This is the belly and legs of a 45 g toy quadcopter, 200,000 a year. Sizes in mm from the floor under the centre; y points to the nose.
- Canopy above z 18.5. Its six screw bosses, 3.1 across, end at z 16.85 at (±28.8, ±28.8) and (±14.1, -5), for 1.4 x 4.5 screws from below.
- Motor cans, 7 across, hang to z 8 at (±38, ±38). They need air, and backing when a propeller is pressed on.
- A battery pack, 22.9 wide, z 11.7 to 18.3, slides in from the tail until its nose is at y 14.5. Its underside has a pocket, 4.6 wide, 1.35 deep, whose 45° front wall starts at y 11.4. Hold it in a crash; release it below 15 N.
- A blade guard's hooks, 2.4 wide, catch each leg at z 10.8, on both sides across the arm.
- Feet with 2.2 stems; lamps, 3 across, 9 outboard of each motor; a switch lever, 2 x 1.5, sliding 2 along x at (0, 25).
- The battery's header, 7.6 wide, y 15.8 to 20.4, hangs to z 12 and needs backing when the pack is pushed in. A plate, the bay roof, lies on z 18.5 over the pack. Two wires, 0.7 thick, run from under each motor up into its arm.
- Falls of 1 m; bright metallic look.

The pack needs a latch that works without a separate spring. A tongue cut from the floor does it: 17.3 mm long, 9 mm wide, 1.25 mm thick, with a 1.3 mm catch. The pack rides 0.1 mm above the floor, so the tongue bends 1.2 mm, a strain of 1.5 x 1.25 x 1.2 / 15.5² = 0.9%. ABS stands that, and takes the metallic finish. The catch has a 25° ramp for the way in and an upright face, at y 10.2, that keeps the pack from sliding back. Two ribs stop the pack's nose.

A 45° face would draw the pack home, but not hold it in every crash. Bent 1.2 mm, the tongue presses with 3 x 2300 x 1.46 x 1.2 / 15.5³ = 3.2 N, so with friction of 0.3 such a face lets go at 3.2 x 1.3 / 0.7 = 6 N. That is 50 times the weight of a 12 g pack, and a 1 m fall onto the tail exceeds it if the toy stops within 20 mm, as it does on a hard floor. The upright face doesn't slip: the pack's pull lifts the tongue against the pack's underside. If the toy stops within 2 mm, the pull is 500 x 0.118 = 59 N and the stress in the tongue 59 / 11.3 + 59 x 1.3 / 2.34 = 38 MPa, which ABS just stands.

The pocket must match, for its 45° wall would still push the catch down. The pack's designer is asked for an upright front wall at y 10.6. The catch needs the 0.4 mm between them, since its top swings some 0.2 mm toward the nose as it sinks; the pack has that much play.

To release the pack, a thumb pushes a lip under the tongue's tip, 4 mm deep, toward the tail and so lowers the catch. That takes 2 x 2300 x 1.46 x 1.2 / (15.5² x 4.6) = 7 N at the lip's lower edge, and 13 N at its middle. A knock on the lip from the front doesn't free the pack, as it throws the pack forward onto its ribs.

The piece is injection moulded with 0.95 mm walls. Hollow legs surround the motors, and a ledge at z 7.6 backs each can, 0.4 mm below it. Two windows in each leg give the guard's hooks a sill at z 10.8; a third, outboard, lets in cooling air. The mould's halves shut on 3° cones in these windows, so no slides are needed. Eight slots vent the belly. Sockets round the arm bosses make both halves of an arm bend together.

The part in build123d (millimetres):

```python
"""Lower shell."""

import math
from functools import cache
from build123d import *

ROTOR = 38  # half the side of the rotor square
REACH = ROTOR * math.sqrt(2)
POD_ANGLES = (135, 45, -45, -135)  # front left, front right, rear right, rear left
SEAM = 18.5  # height of the parting between canopy and lower shell
WALL = 0.95
PLAY = 0.1
SLIDE_PLAY = 0.2
HULL = [(11.4, 25.6), (17.5, -5), (13.8, -32.8), (0, -35)]  # right half of the outline at the seam
NOSE_Y = 24.5
NOSE_R = 10.5
GUIDE_YS, GUIDE_T = (-24, 5), 0.95  # ribs that guide the pack's sides and clamp the bay roof between the shells
ARM_HALF, ARM_FLARE, FLARE_LENGTH = 3.7, 2.3, 12
ARM_ROOT, ARM_END = -41.6, -2.6
POD_R = 6.9
CLEAR_HOLE = 1.6
SCREW_SEAT, BOSS_TIP, BOSS_D = 15.9, 16.85, 3.1
ARM_SCREW, BODY_SCREW = -13, (14.1, -5)
WELL_D, WELL_OUTSIDE, BOSS_SUNK = 3, 4.9, 1
BELLY, BELLY_DRAFT, CHIN = 10.65, 8, 13.7
CHIN_SLOPE, TAIL_SLOPE = [(21.8, BELLY), (26, 16.5)], [(29.4, BELLY), (33.2, SEAM)]  # distance from the middle, height
FLANGE_T, KEEL_HALF = 1, 2.5
LEG_TOP_R, LEG_KNEE_R, LEG_END_R, LEG_KNEE, LEG_END = 6.3, 4.75, 3, 7.6, 0.8  # the knee is level with the ledge under the motor
LEG_VENT_SILL, LEG_VENT_W = 8.6, 2.6  # the window that cools the motor
SHUT_OFF = 3  # lean of the faces on which a mould's halves shut
DUCT, DUCT_HALF = [(-3, 2.6), (-5.9, 5.5), (-8.5, SEAM + 1)], 2  # the wire duct's inboard face, and its half width at the floor
SILL, WINDOW_W = 10.8, 3
LOBE_X = 8
SHELF_R = 3.3
SHELF_FLAT = 0.15
SHELF_FLAT_X = ROTOR + LOBE_X / math.sqrt(2) + SHELF_R - SHELF_FLAT
VENT_X, VENT_YS, VENT_L, VENT_W, VENT_ANGLE = 6, (-25.5, -21, -16.5, -12), 7.5, 2, 25
LATCH_ROOT, LATCH_TIP, LATCH_W, LATCH_T, LATCH_SLOT = -5.5, 11.8, 9, 1.25, 1
CATCH_Y, CATCH_W, CATCH_H, CATCH_LAND, CATCH_ANGLE, CATCH_LEAD = 10.2, 3.8, 1.3, 0.4, 90, 25
LIP_H, LIP_T = 4, 1.2  # the lip under the latch's tip
STOP_X, BACKING_X, STOP_T, STOP_H, STOP_END = 6.5, 2.5, 1.2, 3.6, 23.4
FOOT_STEM = 2.2
MOTOR_D = 7
LAMP_X = 9
LAMP_D = 3
PACK_HALF = 11.45
PACK_NOSE = 14.5
HEADER_FRONT = 15.8
HEADER_L = 4.6
SWITCH_Y = 25
SLIDE_SWITCH_LEVER_X = 2  # lever size along the travel
SLIDE_SWITCH_LEVER_Y = 1.5  # lever size across
SLIDE_SWITCH_TRAVEL = 2  # travel from one position to the next
UP = (Align.CENTER, Align.CENTER, Align.MIN)
PODS = [Rot(0, 0, angle) * Pos(REACH, 0) for angle in POD_ANGLES]
SHELL_SCREWS = [*((pod * Pos(ARM_SCREW, 0)).position for pod in PODS), *(Vector(side * BODY_SCREW[0], BODY_SCREW[1]) for side in (-1, 1))]


def tan(degrees):
    return math.tan(math.radians(degrees))


def flat(points, plane=Plane.XY):
    """A polygon on a plane."""
    return Face(Wire.make_polygon([plane.from_local_coords(p) for p in points]))


def plan(half, z=0, inset=0):
    """A symmetric outline from its right half, given from nose to tail."""
    face = flat([*((-x, y) for x, y in half if x), *half[::-1]], Plane.XY.offset(z))
    return Face(face.outer_wire().offset_2d(-inset, kind=Kind.INTERSECTION)) if inset else face


def turned(points):
    """The solid of revolution of a profile of radii and heights."""
    return Solid.revolve(flat(points, Plane.XZ), 360, Axis.Z)


def past_slope(line, inset, way):
    """All that lies in front of a slope across the body: above it (way 1) or below it (way -1)."""
    (y0, z0), (y1, z1) = line
    normal = Vector(0, abs(z1 - z0), way * (y1 - y0)).normalized()
    face = Plane(Vector(0, y0, z0) - normal * inset, x_dir=(1, 0, 0), z_dir=normal)
    return Solid.make_box(60, 60, 30, face.shift_origin(face.from_local_coords((-30, -30))))


def flared_arm(low, high, grow, lean):
    """An arm between two heights: straight from the body, then flaring into the pod. Its sides lean in by lean."""
    start, centre = ARM_END - FLARE_LENGTH, ARM_HALF + (FLARE_LENGTH**2 + ARM_FLARE**2) / (2 * ARM_FLARE)
    below, above = (ARM_HALF + grow - (z - SEAM) * tan(lean) for z in (low, high))
    with BuildPart() as arm:
        with Locations((start, 0, low)):
            Box(FLARE_LENGTH, 2 * POD_R + 2, high - low, align=(Align.MIN, Align.CENTER, Align.MIN))
        with Locations((start, -centre, low), (start, centre, low)):
            Cone(centre - below, centre - above, high - low, align=UP, mode=Mode.SUBTRACT)
        extrude(flat([(-below, low), (below, low), (above, high), (-above, high)], Plane.YZ.offset(ARM_ROOT)), start - ARM_ROOT, dir=(1, 0, 0))
    return arm.part


def along_arm(half, rise=0):
    """A prism along an arm, from one half of its section."""
    section = flat([*half, *((-y, z) for y, z in half[::-1] if y)], Plane.YZ.offset(ARM_ROOT))
    return Solid.extrude(section, (ARM_END - ARM_ROOT, 0, rise))


def leg_radius(z):
    radius, height = (LEG_TOP_R, SEAM - FLANGE_T) if z > LEG_KNEE else (LEG_END_R, LEG_END)
    return LEG_KNEE_R + (radius - LEG_KNEE_R) * (z - LEG_KNEE) / (height - LEG_KNEE)


def lobe(radius, z):
    """The outline of the lobe outboard of a pod."""
    with BuildSketch(Plane.XY.offset(z)) as outline:
        with Locations((LOBE_X, 0)):
            Circle(radius)
            Rectangle(LOBE_X - 3, 2 * radius, align=(Align.MAX, Align.CENTER))
    return outline.sketch


def guide_ribs(z):
    """The plan of the ribs that reach from the hull to the pack's sides."""
    with BuildSketch(Plane.XY.offset(z)) as ribs:
        with Locations(*((PACK_HALF + SLIDE_PLAY, y) for y in GUIDE_YS)):
            Rectangle(5, GUIDE_T, align=(Align.MIN, Align.CENTER))
        mirror(about=Plane.YZ)
    return ribs.sketch


@cache
def lower_form(inset):
    """Belly, chin, arms and legs as one solid, running on above the seam: the outside (inset 0) or a surface inside it."""
    top, under = SEAM + 1, SEAM - FLANGE_T
    with BuildPart() as belly:
        extrude(plan(HULL, top, inset - tan(BELLY_DRAFT)), top - BELLY - inset, dir=(0, 0, -1), taper=BELLY_DRAFT)
        add([past_slope(CHIN_SLOPE, inset, -1), Rot(0, 0, 180) * past_slope(TAIL_SLOPE, inset, -1)], mode=Mode.SUBTRACT)
        if not inset:
            fillet(belly.edges().group_by(Axis.Z)[0], 0.9)
    with BuildPart() as chin:
        with BuildSketch(Plane.XZ):
            with BuildLine():
                side = ThreePointArc((NOSE_R - inset, SEAM), (NOSE_R - 1.2 - 0.85 * inset, SEAM - 3 + 0.55 * inset), (NOSE_R - 4 - 0.3 * inset, CHIN + inset))
                Polyline(side @ 1, (0, CHIN + inset), (0, top), (NOSE_R - inset, top), side @ 0)
            make_face()
        revolve()
    with BuildPart() as duct:
        with BuildSketch(Plane.XZ):
            Polygon(*((x + inset, z + inset * share) for (x, z), share in zip(DUCT, (1, 0.45, 0))), (0, top), (0, DUCT[0][1] + inset), align=None)
        extrude(amount=POD_R, both=True)
        add(along_arm([(DUCT_HALF - inset, 0), (DUCT_HALF + 0.9 - inset, top + 1)]).moved(Pos(-ARM_END + 1, 0)), mode=Mode.INTERSECT)
        fillet(duct.edges().filter_by(lambda e: e.center().X < DUCT[0][0] and abs(e.center().Y) > 0.5 and abs(e.tangent_at().Z) > 0.3), 1.3 - inset)
    with BuildPart() as leg:
        add(along_arm([(ARM_HALF - 0.3 - 0.8 * inset, top), (ARM_HALF - 0.3 - 0.85 * inset, under + 0.2 + 0.55 * inset), (KEEL_HALF - 0.65 * inset, SCREW_SEAT + inset)]))
        if not inset:
            add(flared_arm(under, top, 0, -3))
        if inset:  # the ledge backs the motor when a propeller is pressed on; the bore is 0.36 clear round the can's foot, and more above
            ledge = [(MOTOR_D / 2 - 0.35, LEG_KNEE)] if inset == WALL else []
            add(turned([(0, LEG_END + inset), (leg_radius(LEG_END + inset) - inset, LEG_END + inset), *ledge, (LEG_KNEE_R - inset, LEG_KNEE), (leg_radius(top) - inset, top), (0, top)]))
        else:
            add(turned([(0, LEG_END), (LEG_END_R - 0.4, LEG_END), (leg_radius(LEG_END + 0.5), LEG_END + 0.5), (LEG_KNEE_R, LEG_KNEE), (LEG_TOP_R, under), (POD_R - 0.05, under), (POD_R + 0.05, top), (0, top)]))
        add(duct.part)
    with BuildPart() as form:
        add(belly.part)
        add(Pos(0, NOSE_Y) * Rot(0, 0, -90) * chin.part)
        add([pod * leg.part for pod in PODS])
    return form.part


def leg_window(sill, width):
    """A window in a leg's +x side, up to the flange: its inner and its outer part, whose jambs are drafted opposite ways from a cone that rises from the sill's edge."""
    narrow, wide, foot, top = width / 2, width / 2 + 0.12, leg_radius(sill) + 0.08, SEAM + 1
    edge = turned([(0, sill), (foot, sill), (foot + (top - sill) * tan(SHUT_OFF), top), (0, top)])
    spans = ((narrow, wide, top), (wide, narrow, SEAM - FLANGE_T))  # the inner part runs on through the flange's bore as a shallow groove
    inner, outer = (Solid.extrude(flat([(-low, sill), (low, sill), (high, head), (-high, head)], Plane.YZ), (POD_R, 0, 0)) for low, high, head in spans)
    return inner & edge, outer - edge


def leg_windows():
    """Each leg has two windows on whose sills the guard's hooks catch, and one outboard, through which the propeller's wash reaches the motor."""
    kinds = [(90, leg_window(SILL, WINDOW_W)), (-90, leg_window(SILL, WINDOW_W)), (0, leg_window(LEG_VENT_SILL, LEG_VENT_W))]
    return [[pod * Rot(0, 0, turn) * parts[k] for pod in PODS for turn, parts in kinds] for k in (0, 1)]


def catch_section(grow=0):
    """The latch's catch seen from the side, grown on top and behind: a long lead-in, a land, and the upright face that holds the pack."""
    floor, high, land = BELLY + WALL, CATCH_H + grow, CATCH_Y - CATCH_LAND - 2 * grow
    return flat([(land - high / tan(CATCH_LEAD), floor), (CATCH_Y + CATCH_H / tan(CATCH_ANGLE), floor), (CATCH_Y - grow / tan(CATCH_ANGLE), floor + high), (land, floor + high)], Plane.YZ)


def bay_mouth():
    """The opening in the tail through which the pack slides."""
    half = PACK_HALF + SLIDE_PLAY
    mouth = flat([(-half + 0.1, BELLY + WALL), (half - 0.1, BELLY + WALL), (half + 0.02, SEAM + 1), (-half - 0.02, SEAM + 1)], Plane.XZ.offset(TAIL_SLOPE[0][0] - 1.5))
    return Solid.extrude(mouth, (0, -8, 0))


@cache
def make_lower_shell():
    floor = BELLY + WALL
    wells = [(side * BODY_SCREW[0], BODY_SCREW[1], BELLY) for side in (-1, 1)]
    with BuildPart() as inside:
        with Locations(*wells):
            Cone(WELL_OUTSIDE / 2 + 0.03, WELL_OUTSIDE / 2 - 0.09, BOSS_TIP - BELLY, align=UP)
        with BuildSketch(Plane.XY.offset(BELLY)):  # ribs that stop the pack's nose and back the header
            for x, y in ((STOP_X, PACK_NOSE), (BACKING_X, HEADER_FRONT + HEADER_L + SLIDE_PLAY)):
                with Locations((-x, y), (x, y)):
                    Rectangle(STOP_T, STOP_END - y, align=(Align.CENTER, Align.MIN))
        extrude(amount=STOP_H, taper=1)
        extrude(guide_ribs(SEAM), SEAM - BELLY, dir=(0, 0, -1), taper=-0.6)
        with Locations(*(pod * Pos(ARM_SCREW, 0, BOSS_TIP - 0.3) for pod in PODS)):  # sockets for the canopy's bosses: both halves of an arm bend as one
            Box(BOSS_D + 2.6, 2 * ARM_HALF, BOSS_SUNK + 0.3, align=UP)
            Cylinder(BOSS_D / 2 + PLAY, BOSS_SUNK + 0.3, align=UP, mode=Mode.SUBTRACT)
    shelf = lobe(SHELF_R, SEAM) - Pos(0, 0, SEAM) * Circle(POD_R - 0.5)
    with BuildPart() as shell:
        add(lower_form(0))
        split(bisect_by=Plane.XY.offset(SEAM), keep=Keep.BOTTOM)
        extrude([face for pod in PODS for face in (pod * shelf).faces()], FLANGE_T, dir=(0, 0, -1))
        split(bisect_by=Plane.YZ.offset(SHELF_FLAT_X), keep=Keep.BOTTOM)  # the gates' flats
        add(lower_form(WALL) - inside.part, mode=Mode.SUBTRACT)
        add(bay_mouth(), mode=Mode.SUBTRACT)
        for parts in leg_windows():
            add(parts, mode=Mode.SUBTRACT)
        with Locations(*wells):
            Cone(WELL_D / 2 + 0.05, WELL_D / 2 - 0.05, SCREW_SEAT - BELLY, align=UP, mode=Mode.SUBTRACT)
        with Locations(*((at.X, at.Y, SCREW_SEAT) for at in SHELL_SCREWS)):
            Cylinder(CLEAR_HOLE / 2, 3, mode=Mode.SUBTRACT)
        with Locations(*(pod * Pos(LAMP_X, 0, SEAM) for pod in PODS)):
            Cylinder(LAMP_D / 2 + PLAY, 3, mode=Mode.SUBTRACT)
        with Locations(*(pod * Pos(0, 0, LEG_END) for pod in PODS)):
            Cylinder(FOOT_STEM / 2, 2.5, mode=Mode.SUBTRACT)
        with BuildSketch(Plane.XY.offset(BELLY)):  # a raised panel thickens the latch's tongue and its root
            with Locations((0, (LATCH_ROOT + LATCH_TIP) / 2)):
                RectangleRounded(LATCH_W + 5, LATCH_TIP - LATCH_ROOT + 6, 1.5)
        extrude(amount=WALL - LATCH_T)
        with BuildSketch(Plane.XY.offset(floor)):
            with Locations((0, LATCH_ROOT)):  # slot round the tongue
                Rectangle(LATCH_W + 2 * LATCH_SLOT, LATCH_TIP - LATCH_ROOT + LATCH_SLOT, align=(Align.CENTER, Align.MIN))
                Rectangle(LATCH_W, LATCH_TIP - LATCH_ROOT, align=(Align.CENTER, Align.MIN), mode=Mode.SUBTRACT)
            for side in (-1, 1):  # vents
                with Locations(*((side * VENT_X, y) for y in VENT_YS)):
                    SlotOverall(VENT_L, VENT_W, rotation=-side * VENT_ANGLE)
        extrude(amount=-LATCH_T, mode=Mode.SUBTRACT)
        extrude(catch_section(), CATCH_W / 2, both=True)
        with BuildSketch(Plane.XY.offset(floor - LATCH_T)):  # a thumb pushes this lip toward the tail and so lowers the catch
            with Locations((0, LATCH_TIP)):
                Rectangle(LATCH_W, LIP_T, align=(Align.CENTER, Align.MAX))
        extrude(amount=LIP_H, dir=(0, 0, -1), taper=1)
        with Locations((0, SWITCH_Y, CHIN)):
            Box(SLIDE_SWITCH_LEVER_X + SLIDE_SWITCH_TRAVEL + 1, SLIDE_SWITCH_LEVER_Y + 1, 2 * WALL + 0.2, mode=Mode.SUBTRACT)
    return shell.part


result = make_lower_shell()
```
